- Closes the top of a robot's base and carries an exchangeable tower; 30 a year.
- Datum: the point on the deck's centreline over the drive axle, 21.5 mm behind the plate's middle; x sideways, y to the rear.
- Below: steel flanges from x 84 to 122 each side, M6 nuts at x ±107, y −110, 25 and 160.
- Above: a tower flange 220 × 240, lying flat. Six M8 at x 0 and ±70, y ±108. Two 8 mm dowels, fixed in the deck, at (95, −80) and (−95, 80). Two M8 screw heads, 13 mm across and 8 high, hang below it at y ±70.
- Tipping moment from the tower: 54 Nm sideways.
- Two 80 mm fans on top at x ±50, y −182, with holes 71.5 mm square, drawing from below; their leads pass down at y −125.5. Some air must return to the base at the rear.
- Panel sockets: 20 mm at y −22; two of 16 mm at x ±14, y 20.
- Skin inside: y −243.7 and 200.7. Its lugs, 20 wide and 6 thick, hook in at x ±98.
- Hands reach under the front edge.

A flat plate does the whole job: 5 mm 5052 aluminium, laser cut, then drilled, reamed and tapped. The 54 Nm pulls 54 / 0.14 = 386 N on one side's two outer screws, 193 N each, 37 mm inboard of the line of deck screws that hold the plate down. On a strip only 30 mm wide that is 193 × 37 / 125 = 57 MPa, about a third of this alloy's yield strength.

Four of the six deck screws lie under the tower's flange, so all are countersunk, with heads 0.15 mm below the surface. The M8 threads are pressed-in nuts, because 5 mm of aluminium is little thread for a joint that is opened often. The dowel holes are reamed 0.03 mm under size to grip the pins. Two 16 mm holes clear the hanging screw heads.

Under each fan are five slots, 8 mm wide with 6 mm bars between. A 140 × 36 mm opening at the rear returns air to the base. Notches in the front and rear edges take the skin's lugs. The edges of the outline, the slots and the rear opening are broken by 0.3 mm on both faces, because hands reach under the front and would meet a sharp cut there. The holes for the pressed-in nuts get no break, as the nuts grip in the metal at the rim.

The model, in CadQuery:

```python
"""Deck. The top of the base module; its overhang is the ceiling of the lidar slot."""

import math
import cadquery as cq

SIDES = (1, -1)  # left, right
FRONT, REAR = -1, 1
CLEAR = {3: 3.4, 4: 4.5, 5: 5.5, 6: 6.6, 8: 9, 10: 11}  # clearance holes, ISO 273 medium
CLINCH = {3: (4.2, 6.3, 1.5), 4: (5.4, 7.9, 2), 5: (6.4, 8.7, 2), 6: (8.7, 11, 4), 8: (10.5, 12.7, 5.5)}  # hole, body, height
SINK_BELOW = 0.15
EDGE_BREAK = 0.3  # on cut edges that a hand meets
FOOT_Z = 268  # lower edge of the tower, ceiling of the lidar slot
BAND_T, BAND_SUNK = 2, 3.8
COLUMN = 132  # half the length of the column
NOSE_Y = 250
TAIL_Y = 207
FLARE = {FRONT: [(222, 580), (NOSE_Y, FOOT_Z)], REAR: [(COLUMN, 1040), (TAIL_Y, FOOT_Z)]}  # lowest corners of the end faces
LUG, LUG_X, LUG_PLAY = (20, 44, 6), 98, 0.4  # wide, high, thick; hooks a lower shell's foot to the deck
FAN_LEAD_HOLE = 7
DECK_T, DECK_X = 5, 174
DECK_Z = FOOT_Z + DECK_T
DECK_SCREWS = [(s * 107, y) for s in SIDES for y in (-110, 25, 160)]
FAN_AT = [(s * 50, -182) for s in SIDES]
FAN_PITCH = 71.5
FAN_LEAD_Y = -125.5
SOCKET_AT, SOCKET_D = (0, -22), 20  # the tower's power
M12_AT, M12_TAIL = {"Data": (14, 20), "Stop": (-14, 20)}, 16  # IEC 61076-2, each with a coding of its own
TOWER_SCREWS = [(x, end * 108) for end in (FRONT, REAR) for x in (-70, 0, 70)]
DOWELS = [(s * 95, -s * 80) for s in SIDES]
DOWEL_D = 8
UPRIGHT_Y = 70
PIN_GRIP = 0.03  # a hole that holds a dowel is reamed so much under size


def end_depth(end, z):
    """Distance of the front or the rear from the middle, on the straight part above its foot."""
    (y0, z0), (y1, z1) = FLARE[end]
    return y1 + (y0 - y1) * (z - z1) / (z0 - z1)


def fan_screws():
    return [(x + s * FAN_PITCH / 2, y + s * math.copysign(FAN_PITCH / 2, x)) for x, y in FAN_AT for s in SIDES]


front, rear = (end_depth(end, DECK_Z) - BAND_SUNK - BAND_T - 0.3 for end in (FRONT, REAR))
half = [(124, -front), (DECK_X, -132), (DECK_X, 122), (132, rear)]
deck = (
    cq.Workplane("XY")
    .polyline(half + [(-x, y) for x, y in half[::-1]])
    .close()
    .extrude(DECK_T)
    .edges("|Z")
    .fillet(16)
)

lug_notches = (
    cq.Workplane("XY")
    .pushPoints([(s * LUG_X, y) for s in SIDES for y in (-front, rear)])
    .rect(LUG[0] + 2 * LUG_PLAY + 0.4, 2 * LUG[2] + 2)
    .extrude(DECK_T)
    .edges("|Z")
    .fillet(1)
)
# a share of the air goes down here, over the computer and the drives
air_opening = cq.Workplane("XY").center(0, 146).rect(140, 36).extrude(DECK_T).edges("|Z").fillet(10)
deck = deck.cut(lug_notches).cut(air_opening)

for k in range(-2, 3):  # the fans draw through these
    slots = (
        cq.Workplane("XY")
        .pushPoints([(x + 14 * k, y) for x, y in FAN_AT])
        .slot2D(2 * round(math.sqrt(38 ** 2 - (14 * k) ** 2)), 8, 90)
        .extrude(DECK_T)
    )
    deck = deck.cut(slots)

deck = deck.faces("<Z or >Z").edges().chamfer(EDGE_BREAK)  # before the holes, as pressed-in nuts need a full rim

deck = (
    deck.faces(">Z")
    .workplane(origin=(0, 0, DECK_T))
    # ISO 10642 screws, whose heads come to lie SINK_BELOW under the top
    .pushPoints(DECK_SCREWS)
    .cskHole(CLEAR[6], 2 * (1.12 * 6 + SINK_BELOW), 90)
    .pushPoints(TOWER_SCREWS)
    .hole(CLINCH[8][0])
    .pushPoints(DOWELS)
    .hole(DOWEL_D - PIN_GRIP)
    .pushPoints(fan_screws())
    .hole(4)
    .pushPoints([(0, s * UPRIGHT_Y) for s in SIDES])
    .hole(16)
    .pushPoints([SOCKET_AT])
    .hole(SOCKET_D + 0.3)
    .pushPoints(list(M12_AT.values()))
    .hole(M12_TAIL + 0.3)
    .pushPoints([(x, FAN_LEAD_Y) for x, _ in FAN_AT])
    .hole(FAN_LEAD_HOLE)
)

result = deck
```
